A load-carrying strut stands in a ball joint beside the wearer's right hip. This piece holds the joint on the belt.

Datum: the ball's centre. The belt lies inboard.

- The belt's face is an upright cylinder of 148 mm radius, closest at 25 mm inboard, on a line 27 mm ahead.
- On that line two M5 screws come out square to the belt, 18 mm above and 6 mm below the datum. Round each, an 8 mm metal sleeve stands 1.5 mm proud.
- Flanged M5 inserts are stocked: 6.4 mm hole, 8 × 1 mm flange, 9.5 mm long.
- A 1.5 mm panel covers the belt, except within 15 mm of the screw line, up to 29 mm above the datum.
- The joint's cartridge is 16.9 mm across and leans 12 degrees outward and 3 back. Its rim rests 5 mm above the datum; a 3 × 22 mm pin crosses it fore and aft, 10 mm below.
- Load: 80 N, mostly downward.
- 240 a year.

A leaning bore, a curved back and a cup set to one side would take several set-ups to mill. At 240 a year I sinter the piece in PA12 and ream only the holes that matter.

The load acts 25 mm off the belt: 80 N × 25 mm = 2 N m, or 83 N along screws 24 mm apart. It also acts 27 mm behind them: 80 N × 27 mm = 2.2 N m, or 90 N across each screw, and 98 N with its 40 N share of the load. Brass inserts carry both easily. Each insert's hole opens to 8.2 mm for 2.5 mm, so the flange meets the metal sleeve and the nylon is not squeezed.

The block is 26 mm wide and 16 mm thick on the screw line, which clears the panel. Above the arm it is hollowed from the back to 3 mm walls, with a 13 mm boss and a web for the upper insert. An arm 17 mm high runs back to the cup and stands at least 1 mm off the panel. The cup is 22 mm across with a 17 mm bore, so its wall is 2.5 mm and the pin spans it fully.

The part in build123d (millimetres):

```python
"""Right foot socket."""

from math import radians, tan
from build123d import *

LEFT, RIGHT = -1, 1
SIDES = (LEFT, RIGHT)
BELT_R = 148
PAD_Z = 6
CLOTH_T = 0.5
PANEL_T = 1.5
BELT_PLATE_T = 3
MOUNT_PITCH = 24
MOUNT_SLEEVE_L = 5
MOUNT_HOLE = 8.2
CUP_D = 22
CUP_TOP = 5
CUP_FLOOR = 15
CUP_OUTWARD, CUP_BACK = 12, 3  # the cup leans toward the middle of the strut's swing
COVER_FIT = 17
SEAT_PIN_DROP = 10
SEAT_PIN_D = 3
BLOCK_AHEAD, BLOCK_W, BLOCK_T, BLOCK_TOP, BLOCK_CORNER, BLOCK_EDGE = 27, 26, 16, 27, 7, 3
BALL_STANDOFF, CUP_BLEND, CUP_ARM_TOP, CUP_ARM_SLANT = 25, 4.5, 2, 20
MOUNT_DEPTH = 12.5
MOUNT_BOSS_D = 13
BLOCK_WALL = 3
MOUNT_FLANGE_T = 1
LEAD_IN = 0.5
INSERT = {5: (6.4, 6), 8: (9.7, 10)}  # hole, and length without a flange; only the M5 hole is used here
DOWN = (Align.CENTER, Align.CENTER, Align.MAX)


def rounded_outline(*corners):
    """A face through (x, y, corner radius) points."""
    with BuildSketch(mode=Mode.PRIVATE) as outline:
        Polygon(*[corner[:2] for corner in corners], align=None)
        for x, y, radius in corners:
            if radius:
                fillet(outline.vertices().sort_by_distance((x, y))[0], radius)
    return outline.sketch


MOUNT_RECESS = MOUNT_SLEEVE_L - BELT_PLATE_T - CLOTH_T


def facing(side, distance=0):
    """Turns z toward one side, and moves it that way."""
    return Rot(-90 * side, 0, 0) * Pos(0, 0, distance)


CUP_TILT = {s: Rot(-s * CUP_OUTWARD, CUP_BACK, 0) for s in SIDES}


def block_plan(inset):
    """The left foot socket's block from above; it runs on into the belt."""
    half, face, corner = BLOCK_W / 2 - inset, BALL_STANDOFF - BLOCK_T + inset, BLOCK_CORNER - inset
    return Pos(-BLOCK_AHEAD, 0) * rounded_outline((-half, face, corner), (half, face, corner), (half, BALL_STANDOFF + 2, 0), (-half, BALL_STANDOFF + 2, 0))


def make_left_foot_socket():
    """A block on the belt, cored from its back, with an arm to the leaning cup."""
    face, back, rear = BALL_STANDOFF - BLOCK_T, BALL_STANDOFF - PANEL_T - 1, BLOCK_W / 2 - BLOCK_AHEAD
    flank = Vector(CUP_D / 2 - LEAD_IN, 0).rotate(Axis.Z, CUP_ARM_SLANT)
    shoulder = flank.X - (back - flank.Y) * tan(radians(CUP_ARM_SLANT))
    bolts = [Pos(-BLOCK_AHEAD, BALL_STANDOFF, PAD_Z + end * MOUNT_PITCH / 2) * facing(RIGHT) for end in SIDES]
    with BuildPart() as socket:
        extrude(Plane.XY.offset(-CUP_FLOOR) * block_plan(0), CUP_FLOOR + BLOCK_TOP)
        fillet(socket.edges().group_by(Axis.Z)[-1].sort_by(Axis.Y)[:-1], BLOCK_EDGE)
        extrude(Plane.XY.offset(CUP_ARM_TOP) * block_plan(BLOCK_WALL), BLOCK_TOP - BLOCK_WALL - CUP_ARM_TOP, mode=Mode.SUBTRACT)
        with BuildSketch(Plane(bolts[1]).offset(1)):
            Circle(MOUNT_BOSS_D / 2)
            Rectangle(BLOCK_W - BLOCK_WALL, BLOCK_WALL)
        extrude(amount=BLOCK_WALL - BLOCK_T - 1)
        arm = rounded_outline((-flank.X, 0, 0), (flank.X, flank.Y, 0), (shoulder, back, BLOCK_T), (-BLOCK_AHEAD, back, 0),
                              (-BLOCK_AHEAD, face, 0), (rear, face, CUP_BLEND))
        extrude(Plane.XY.offset(-CUP_FLOOR) * arm, CUP_FLOOR + CUP_ARM_TOP)
        with Locations(CUP_TILT[LEFT] * Pos(0, 0, CUP_TOP)):
            Cylinder(CUP_D / 2, 2 * CUP_FLOOR, align=DOWN)
            CounterSinkHole(COVER_FIT / 2, COVER_FIT / 2 + LEAD_IN, 2 * CUP_FLOOR, 90)
        split(bisect_by=Plane.XY.offset(-CUP_FLOOR))
        with Locations(CUP_TILT[LEFT] * Plane.YZ.location), Locations((0, -SEAT_PIN_DROP)):
            Hole(SEAT_PIN_D / 2)
        with Locations((-BLOCK_AHEAD, BALL_STANDOFF + BELT_R)):
            Hole(BELT_R)
        with Locations(*bolts):
            CounterBoreHole(INSERT[5][0] / 2, MOUNT_HOLE / 2, MOUNT_RECESS + MOUNT_FLANGE_T, MOUNT_DEPTH)
    return socket.part


result = mirror(make_left_foot_socket(), Plane.XZ)
```
